Job: the top half of a toy ball's open cage. A core spins inside it, and a child charges the toy through its pole. Heights are from the seam plane, on the axis.

- Lower half: lip of 46.9 mm outer radius, 1.2 mm high, with seven gaps 2.2 mm wide. At each gap, on 44.55 mm radius, a 1.2 mm screw comes 4 mm past the seam. The bands meet at 47.5 mm radius.
- Axle: 1.5 mm, turning, ends at 45.15 mm.
- Core: its 3.5 mm washer lies at 38.0 mm and needs 0.25 mm of float. The hole round it is 4.4 mm wide, up to 40.75 mm. A button circles at 7.9 mm radius, 3.2 mm wide, up to 42.65 mm.
- Charging lead: grip 10.6 x 6 mm, corners 1.5 mm, its 6 mm side radial, centred at 7.4 mm radius.

A 1.5 m fall drives the washer against this half with 90 N. Yearly need: 500,000, painted metallic.

PP bends on impact and is light, and moulding along the axis gives the whole lattice in one shot.

The pole is laid out round the lead's grip. Three spokes join a hub of 4.3 mm radius to a ring bored to 11.4 mm radius, which leaves windows 7.1 mm wide. Webs stiffen the spokes against the push of the plug, and run out at 7 mm radius to stay clear of the button.

A slim stem reaches down to 38.25 mm, which leaves the 0.25 mm of float. It is 3.3 mm across at its end, to pass the 4.4 mm hole, and its 1.7 mm bore guides the axle. At 4.9 mm² its end sees 18 MPa under 90 N.

Seven posts have 0.95 mm pilots, 4.7 mm deep, so the screw tips do not bottom. A web ties each to the band. The rebate takes the lip with 0.1 mm of radial play at the seam, and a 2.1 mm key at each post sets the pilots over the screws.

CAD program (build123d, mm):

```python
"""Upper cage."""

import functools
from math import cos, degrees, radians, sin, sqrt, tan
from build123d import *

DRAFT, FINE_DRAFT = 1, 0.6
SLOPE, FINE_SLOPE = tan(radians(DRAFT)), tan(radians(FINE_DRAFT))
LEAD_IN = 0.3
SEAM_Z = 46.5
BOARD_Z = 83
SCREW_LENGTH = 5
PILOT_D = 0.95
BOSS_D = 2.8
SCREW_FLOOR = 1
PILOT_DEPTH = SCREW_LENGTH - SCREW_FLOOR + 0.7
AXLE_D = 1.5
AXLE_RUN_D = AXLE_D + 0.2
WASHER_THICK = 0.3
END_FLOAT = 0.25
BALL_R, RIB_DEPTH, RIB_WIDTH = 47.2, 1.4, 1.2
BAND_R, BAND_TOP_R, BAND_HIGH = 47.5, 47.3, 4.4
BAND_BORE_R, BAND_TOP_BORE_R = 46.37, 46.25
LIP_R, LIP_HIGH, LIP_PLAY = 46.9, 1.2, 0.05
SECTORS = 7  # each has a wide and a narrow column of cells
MERIDIAN_ANGLE = 13.6
KNOTS = [(12.5, 0.1), (17, -0.3), (24.5, 0.45), (30, -0.65), (36.5, 0.6), (42.5, -0.8),
         (48.5, 0.75), (55, -0.85), (60, 0.7), (65.5, -0.9), (71.5, 0.75)]
WIDE_KNOTS = KNOTS[1::2]
RUNG_R, RUNG_THICK, LOW_RUNG_HIGH, RUNG_HIGH, LOW_RUNGS_TO = 46.5, 1, 1.5, 1.2, 35
RING_R, RING_BORE_R, RING_Z, CROWN_THICK, CROWN_ROUND = 12.6, 11.4, 45.6, 1.25, 0.5
HUB_R, HUB_HOLE_D, SPOKES, SPOKE_WIDTH, SPOKE_ANGLE = 4.3, 1, 3, 2.3, -22
SPOKE_WEB_WIDE, SPOKE_WEB_DEEP, UPPER_WEB_R, HUB_FLOOR = 1.5, 1.4, 7, 0.8  # the upper webs run out above the button's path
UPPER_STEM_D = 3.5
POST_R, POST_ANGLE, POST_HIGH = 44.55, 14.8, 11
POST_WEB, KEY_PLAY = 2, 0.1
COLUMN_PROUD = 0.4
BOARD_THICK = 0.8
BOARD_TOP = BOARD_Z + BOARD_THICK
COLUMN_TOP = BOARD_TOP + COLUMN_PROUD


def polar(radius, angle):
    return radius * cos(radians(angle)), radius * sin(radians(angle))


def around(count, *shapes, start=0):
    """A circular pattern of solids about z."""
    return [shape.rotate(Axis.Z, start + k * 360 / count, transform=True) for k in range(count) for shape in shapes]


def drafted(d, z0, z1, slope=SLOPE):
    """A round post or core pin, d across at z0, that narrows by the draft toward z1."""
    way = 1 if z1 > z0 else -1
    plane = Plane(origin=(0, 0, z0), z_dir=(0, 0, way))
    return Solid.make_cone(d / 2, d / 2 - abs(z1 - z0) * slope, abs(z1 - z0), plane)


def bore(d, z0, z1, land=2.7):
    """A bore from its mouth at z0 to z1, with a lead-in. The last stretch is straight, the rest has draft."""
    way, deep = (1 if z1 > z0 else -1), abs(z1 - z0)
    r = d / 2 + max(deep - land - LEAD_IN, 0) * SLOPE
    knee = [(d / 2, z1 - way * land)] if 0 < land < deep - LEAD_IN - 0.1 else []
    return turned((0, z0), (r + 0.6 * LEAD_IN, z0), (r, z0 + way * LEAD_IN), *knee, (d / 2, z1), (0, z1))


def turned(*corners):
    """A body of revolution about z. A corner is (r, z) or (r, z, fillet radius)."""
    with BuildPart() as body:
        with BuildSketch(Plane.XZ) as section:
            Polygon(*[corner[:2] for corner in corners], align=None)
            for r, z, radius in (corner for corner in corners if len(corner) == 3):
                fillet(section.vertices().sort_by_distance((r, z))[0], radius)
        revolve()
    return body.part


def knot_r(latitude):
    return (BALL_R - 0.1) * cos(radians(latitude))


def meridian_line():
    """The plan of a meridian that runs along +x: (x, sway) from the band to the pole ring."""
    return [(BAND_R + 1, 0), *[(knot_r(latitude), sway) for latitude, sway in KNOTS], (RING_BORE_R + 0.5, 0.1)]


def meridian(hand, gusset):
    """A zigzag rib, drafted toward the pole. With a gusset it also backs a screw post."""
    inner_r, foot = BALL_R - RIB_DEPTH, LIP_HIGH + 1
    with BuildPart() as rib:
        with BuildSketch():
            edges = [(x, hand * y, RIB_WIDTH / 2 + sqrt(max(BALL_R**2 - x**2, 0)) * FINE_SLOPE) for x, y in meridian_line()]
            Polygon(*[(x, y - half) for x, y, half in edges], *[(x, y + half) for x, y, half in edges[::-1]], align=None)
        extrude(amount=BALL_R)
        draft(rib.faces().filter_by(lambda face: abs(face.normal_at().Y) > 0.5), Plane.XY, FINE_DRAFT)
        with BuildSketch(Plane.XZ.rotated((0, 0, -MERIDIAN_ANGLE))):
            Circle(BALL_R)
            Circle(inner_r, mode=Mode.SUBTRACT)
            if gusset:
                back = POST_R - BOSS_D / 2 - 0.8
                Polygon((back + 0.55, POST_HIGH - 0.5), (inner_r - 0.5, POST_HIGH - 0.5), (back, sqrt(inner_r**2 - back**2) + 1), align=None)
            with Locations((RING_BORE_R, foot)):
                Rectangle(BALL_R, BALL_R, align=Align.MIN, mode=Mode.INTERSECT)
            with Locations((LIP_R - 0.2, 0)):
                Rectangle(1, LIP_HIGH + 1.5, align=Align.MIN, mode=Mode.SUBTRACT)
        revolve(revolution_arc=2 * MERIDIAN_ANGLE, mode=Mode.INTERSECT)
    return rib.part.rotate(Axis.Z, hand * MERIDIAN_ANGLE)


def rung(latitude, sway, wide):
    """A level rib across one column, from knot to knot."""
    knot = MERIDIAN_ANGLE + degrees(sway / knot_r(latitude))
    half = (knot if wide else 180 / SECTORS - knot) + degrees(0.2 / knot_r(latitude))
    with BuildPart() as rib:
        with BuildSketch(Plane.XZ), Locations(polar(RUNG_R, latitude)):
            SlotOverall(LOW_RUNG_HIGH if latitude < LOW_RUNGS_TO else RUNG_HIGH, RUNG_THICK, rotation=90)
        revolve(revolution_arc=2 * half)
    return rib.part.rotate(Axis.Z, (0 if wide else 180 / SECTORS) - half)


def spoke_web(end):
    """Stiffens a spoke against the push and pull of the charging plug. It runs out at the radius end."""
    under = SEAM_Z - CROWN_THICK
    with BuildPart() as web:
        with BuildSketch(Plane.XY.offset(under + 0.3)):
            Rectangle(RING_R, SPOKE_WEB_WIDE, align=(Align.MIN, Align.CENTER))
        extrude(amount=-2 * SPOKE_WEB_DEEP, taper=3)
        run_out = under - 0.3 * (end - HUB_R) / (RING_BORE_R - HUB_R)
        add(turned((AXLE_D, under + 0.3), (AXLE_D, under - SPOKE_WEB_DEEP), (HUB_R, under - SPOKE_WEB_DEEP), (end, run_out),
                   (end, under + 0.3)), mode=Mode.INTERSECT)
    return web.part


def crown():
    """The pole ring with its spokes and hub."""
    with BuildPart() as pole:
        with BuildSketch(Plane.XZ):
            with BuildLine():
                top = RadiusArc((HUB_R - 1, SEAM_Z), (RING_R, RING_Z), BALL_R)
                under = RadiusArc((HUB_R - 1, SEAM_Z - CROWN_THICK), (RING_R, RING_Z - CROWN_THICK), BALL_R)
                Line(top @ 1, under @ 1)
                Polyline(top @ 0, (0, SEAM_Z), (0, SEAM_Z - CROWN_THICK), under @ 0)
            make_face()
        revolve()
        with BuildSketch(Plane.XY.offset(SEAM_Z + 1)) as windows:
            Circle(RING_BORE_R)
            Circle(HUB_R, mode=Mode.SUBTRACT)
            with PolarLocations(RING_R / 2, SPOKES, SPOKE_ANGLE):
                Rectangle(RING_R, SPOKE_WIDTH, mode=Mode.SUBTRACT)
            fillet(windows.vertices(), 0.8)
        extrude(amount=-5, mode=Mode.SUBTRACT)
        flanks = pole.faces(Select.LAST).filter_by(lambda face: abs(face.normal_at().Z) < 0.01)
        fillet([flank.edges().sort_by(Axis.Z)[-1] for flank in flanks], CROWN_ROUND)
    return pole.part


@functools.cache
def lattice():
    """What both halves share: band, rungs and pole."""
    with BuildPart() as half:
        add(turned((BAND_BORE_R, 0), (BAND_R, 0, 0.15), (BAND_TOP_R, BAND_HIGH, 0.5), (BAND_TOP_BORE_R, BAND_HIGH)))
        add(crown())
        add(around(SECTORS, *[rung(*knot, wide=knot in WIDE_KNOTS) for knot in KNOTS]))
    return half.part


def pivot_bore(end):
    """The axle's bore in a stem whose thrust face is at z = end. A floor with a small hole keeps the axle in."""
    r, floor = HUB_HOLE_D / 2, SEAM_Z - HUB_FLOOR
    return [bore(AXLE_RUN_D, end, floor), turned((0, floor), (r, floor), (r, SEAM_Z - LEAD_IN), (r + LEAD_IN, SEAM_Z), (0, SEAM_Z))]


def pilot_post():
    """A post of the upper half, with the web that ties it to the band."""
    with BuildPart() as post:
        for z, reach in ((0, BAND_BORE_R + 0.2 - POST_R), (POST_HIGH - 0.5, BOSS_D / 2 + 0.1)):
            with BuildSketch(Plane.XY.offset(z)):
                Rectangle(reach, POST_WEB + 2 * FINE_SLOPE * z, align=(Align.MIN, Align.CENTER))
        loft(ruled=True)
        add(drafted(BOSS_D + 0.1, POST_HIGH, 0))
    return post.part


stem_end = COLUMN_TOP + WASHER_THICK + END_FLOAT - SEAM_Z
with BuildPart() as cage:
    add(lattice())
    add(around(SECTORS, meridian(1, gusset=False), meridian(-1, gusset=True)))
    with PolarLocations(POST_R, SECTORS, -POST_ANGLE):
        add(pilot_post())
        add(bore(PILOT_D, 0, PILOT_DEPTH), mode=Mode.SUBTRACT)
    # Rebate for the lower half's lip
    add(turned((BAND_BORE_R - 0.15, 0), (LIP_R + LIP_PLAY + 0.05, 0), (LIP_R + LIP_PLAY, LIP_HIGH + 0.1),
               (BAND_BORE_R - 0.1, LIP_HIGH + 0.1)), mode=Mode.SUBTRACT)
    # A key at each post enters a gap in that lip, and sets the pilots over the screws
    with PolarLocations(LIP_R + 0.2, SECTORS, -POST_ANGLE):
        Box(1.2, POST_WEB + KEY_PLAY, LIP_HIGH + LEAD_IN, align=(Align.MAX, Align.CENTER, Align.MIN))
    add([drafted(UPPER_STEM_D, SEAM_Z - 0.5, stem_end, FINE_SLOPE), *around(SPOKES, spoke_web(UPPER_WEB_R), start=SPOKE_ANGLE)])
    add(pivot_bore(stem_end), mode=Mode.SUBTRACT)

result = cage.part
```
